Inside a wiper motor, this part holds the brushes against the commutator and carries the small electrical parts. Datum: the armature's axis.

- Commutator: 16 mm across. The holder is lowered over it from above.
- Chamber: 45.4 mm wide at the bottom, floor 8 mm below the axis, lid 27.7 mm above. Housing stops leave 10.5 mm along the axis at the side edges.
- Three brushes, 8.5 × 4.5 × 6 mm, with pigtails and 3.9 mm coil springs, 4.8 mm long when fitted: common at 0°, fast at 110°, slow at 180°. They wear by 5 mm.
- Two chokes 6.5 × 14 mm, a breaker 4 × 6 × 13 mm and a capacitor 4 × 3.2 × 7 mm.
- Three flat contact forks, 4 mm wide and 0.6 mm thick, at 3.5, 8.5 and 18.5 mm to one side. The lid's four pins come down with it, three of them into these forks; their ends lie over the holder, 20.3 mm above the axis.
- The lid's dowel comes down 5 mm to that side, ends 12.5 mm above the axis and must be guided. It is 4 × 1.5 mm at its root and tapers to 3.8 mm wide; over the last 3 mm its nose is bevelled to 1.2 mm at the tip.
- Bearing lock: a 1.5 mm steel fork, pushed down beside the armature's bearing. Its top is 14 mm above the axis, and its near face 2.8 mm behind the holder's plate. The holder must keep it down.
- Sparks and stall heat: no material that feeds a flame. 100,000 a year.

Sparks, heat and many small seats call for one moulding in PBT-GF30 of V0 grade. It is a 2.5 mm plate, 45.2 mm wide, with an open slot 17.2 mm across that passes down over the commutator.

Each brush runs in a channel with 0.2 mm of play a side, under two lips. The 2.2 mm slot between the lips lets the pigtail follow the wear. A notch in one lip holds the pigtail, and so keeps the brush back, until the holder is in place. The lips are cored from behind through windows in the plate, so the mould needs no slides for them.

Chokes, breaker and capacitor are glued into pockets that rise to 7 mm, with 0.05 mm for glue. Two cheeks 4 mm apart receive the dowel, whose taper gives the play. On the back, each contact sits between low ribs on a 1.6 mm peg that is staked over; the ribs stop it turning. A post beside them reaches 4.3 mm back over the bearing lock, less than 0.2 mm above it, and keeps it down.

The part in CadQuery (millimetres):

```python
"""Brush holder. A plate that straddles the commutator. Each brush and spring runs under two lips, between which the pigtail follows its wear.
Hooked into a notch of one lip, the pigtail holds its brush clear of the commutator until the holder is in.
The armature's axis is z, and y points up; x points to the side of the contacts, and the plate's back lies on z = 0."""

import cadquery as cq

CASE_RIM = 14
CASE_FLOOR = -8
BEARING_X = 24
BEARING_WIDTH = 7
LOCK_T = 1.5
LUG_T = 2.7
WORM_Y = 31
COMMUTATOR_D = 16
BRUSH_ANGLES, BRUSH_SIZE = (180, 110, 0), (8.5, 4.5, 6)  # slow, fast (1.5 times the speed), common
SPRING_FITTED = 4.8
HOLDER_T, HOLDER_WALL, HOLDER_HALF, LIP_FROM, PIGTAIL_SLOT = 2.5, 1.5, 22.6, 10.5, 2.2
PIGTAIL_R, PIGTAIL_NOTCH = 15.5, 1.4
FORK_T = 0.6
FORK_WIDTH = 4
FORK_PEG_Y = 10.1
FORK_PEG_D = 1.6
FORK_RIBS = (9.3, 13)
GUIDE_AT = 5
GUIDE_FOOT = 12.5
GUIDE_WIDTH = 4
CHOKES_AT = ((-17, 10.5), (-17, 18.3))
CHOKE_D = 6.5
BREAKER_AT, BREAKER_SIZE = (13.5, 10.5), (4, 6, 13)
CAPACITOR_AT = (13.5, 16.6)
CAPACITOR_SIZE = (4, 3.2, 7)
POCKET_WALL = 1.25
POCKET_TOP = 7
GLUE_GAP = 0.05
COVER_WALL = 2
GASKET_GAP = 1.7
HUMP_TOP = 14
PLUG_Y = 42
SHROUD_HEIGHT = 10
PIN_PITCH = 5
BLADE_T = 0.8
LOCK_X = BEARING_X + BEARING_WIDTH
HOLDER_X = LOCK_X + LOCK_T + LUG_T + 0.1
HOLDER_DEPTH = HOLDER_T + BRUSH_SIZE[2] + 0.3 + HOLDER_WALL
CHANNEL_END = COMMUTATOR_D / 2 + BRUSH_SIZE[0] + SPRING_FITTED
COVER_Z = CASE_RIM + GASKET_GAP
PIN_YS = [PLUG_Y + (k - 1.5) * PIN_PITCH for k in range(4)]  # slow, fast, park, earth
FORK_XS = [PIN_YS[k] - WORM_Y for k in (0, 1, 3)]
PIN_Z = (SHROUD_HEIGHT - BLADE_T) / 2


def oblong(x0, x1, y0, y1, start, end, taper=0):
    """A block from one height to another. It narrows by its taper."""
    return (
        cq.Workplane("XY", origin=((x0 + x1) / 2, (y0 + y1) / 2, start))
        .rect(x1 - x0, y1 - y0)
        .extrude(end - start, taper=taper)
    )


def rivet(shank_d, head_d, height, formed, start):
    """The end of a shank: upset to a head, or still straight with the same volume."""
    end = cq.Workplane("XY", origin=(0, 0, start)).pushPoints([(x, FORK_PEG_Y) for x in FORK_XS])
    if formed:
        return end.circle(head_d / 2).extrude(-height)
    return end.circle(shank_d / 2).extrude(-height * (head_d / shank_d) ** 2)


def slab(size, place, grow, start, end, taper=0):
    """The body of the breaker or the capacitor."""
    return (
        cq.Workplane("XY", origin=(*place, start))
        .rect(size[0] - 2, size[1] - 2)
        .offset2D(1 + grow)
        .extrude(end - start, taper=taper)
    )


staked = True

inner, lane, top = COMMUTATOR_D / 2 + 0.6, BRUSH_SIZE[1] / 2 + 0.2, COVER_Z + HUMP_TOP - COVER_WALL - 0.1
shelf, shoulder, notch = COVER_Z + PIN_Z - 0.3, CHOKES_AT[1][1] + CHOKE_D / 2 + 2, PIGTAIL_R + 0.5

holder = (
    cq.Workplane("XY")
    .polyline([(HOLDER_HALF, CASE_FLOOR), (HOLDER_HALF, shelf), (0, shelf), (0, top), (-12, top), (-12, shoulder),
               (-HOLDER_HALF, shoulder), (-HOLDER_HALF, CASE_FLOOR)])
    .close()
    .extrude(HOLDER_T)
)
# all corners but the one beside the chokes
holder = holder.edges("|Z").filter(lambda edge: not (edge.Center().x < -20 and edge.Center().y > 0)).fillet(1)
holder = (
    holder.edges("|Z")
    .edges(cq.selectors.NearestToPointSelector((-HOLDER_HALF, shoulder, HOLDER_T / 2)))
    .fillet(4)
)
holder = holder.cut(cq.Workplane("XY").circle(inner).extrude(HOLDER_T))
holder = holder.cut(oblong(-inner, inner, CASE_FLOOR, 0, 0, HOLDER_T))

channel = oblong(inner + 0.2, HOLDER_HALF, -lane - HOLDER_WALL, lane + HOLDER_WALL, HOLDER_T, HOLDER_DEPTH, 0.7)
openings = [
    oblong(inner - 1, LIP_FROM, -lane, lane, HOLDER_DEPTH, HOLDER_T, 0.7),
    oblong(inner, CHANNEL_END + 0.1, -PIGTAIL_SLOT / 2, PIGTAIL_SLOT / 2, HOLDER_DEPTH, HOLDER_T, 0.7),
    oblong(notch - PIGTAIL_NOTCH / 2, notch + PIGTAIL_NOTCH / 2, 0, lane - 0.1, HOLDER_DEPTH, HOLDER_DEPTH - HOLDER_WALL),
]
# the rooms under a channel's two lips, which are cored from behind
for side in (1, -1):
    ys = sorted((side * (PIGTAIL_SLOT / 2 - 0.25), side * (BRUSH_SIZE[1] / 2 + 0.3)))
    openings.append(oblong(LIP_FROM - 0.25, CHANNEL_END + 0.1, *ys, 0, HOLDER_DEPTH - HOLDER_WALL, 0.7))
for angle in BRUSH_ANGLES:
    holder = holder.union(channel.rotate((0, 0, 0), (0, 0, 1), angle))
    for opening in openings:
        holder = holder.cut(opening.rotate((0, 0, 0), (0, 0, 1), angle))

# pockets in which the chokes, the breaker and the capacitor are glued
for place in CHOKES_AT:
    holder = holder.union(
        cq.Workplane("XY", origin=(*place, HOLDER_T))
        .circle(CHOKE_D / 2 + POCKET_WALL + 0.1)
        .extrude(POCKET_TOP - HOLDER_T, taper=0.7)
    )
for size, place in ((BREAKER_SIZE, BREAKER_AT), (CAPACITOR_SIZE, CAPACITOR_AT)):
    holder = holder.union(slab(size, place, POCKET_WALL, HOLDER_T, POCKET_TOP, 0.7))
holder = holder.cut(cq.Workplane("XY").pushPoints(CHOKES_AT).circle(CHOKE_D / 2 + GLUE_GAP).extrude(POCKET_TOP))
for size, place in ((BREAKER_SIZE, BREAKER_AT), (CAPACITOR_SIZE, CAPACITOR_AT)):
    holder = holder.cut(slab(size, place, GLUE_GAP, 0, POCKET_TOP))

# cheeks for the cover's dowel
for x in (GUIDE_AT - GUIDE_WIDTH / 2 - HOLDER_WALL, GUIDE_AT + GUIDE_WIDTH / 2):
    holder = holder.union(oblong(x, x + HOLDER_WALL, GUIDE_FOOT, shelf, HOLDER_T, POCKET_TOP, 0.7))

# on its back: ribs and a peg for each fork, and a post that keeps the bearing lock down
half = (PIN_PITCH - FORK_WIDTH) / 2 - 0.05
for x in sorted({x + side * PIN_PITCH / 2 for x in FORK_XS for side in (1, -1)}):
    holder = holder.union(oblong(x - half, x + half, *FORK_RIBS, 0, -FORK_T))
holder = holder.union(
    cq.Workplane("XY").pushPoints([(x, FORK_PEG_Y) for x in FORK_XS]).circle(FORK_PEG_D / 2).extrude(-FORK_T)
)
holder = holder.union(rivet(FORK_PEG_D, FORK_PEG_D + 1.2, 0.6, staked, -FORK_T))
holder = holder.union(oblong(-2, 0, CASE_RIM + 0.1, CASE_RIM + 4, 0, LOCK_X - HOLDER_X, 1))

result = holder
```
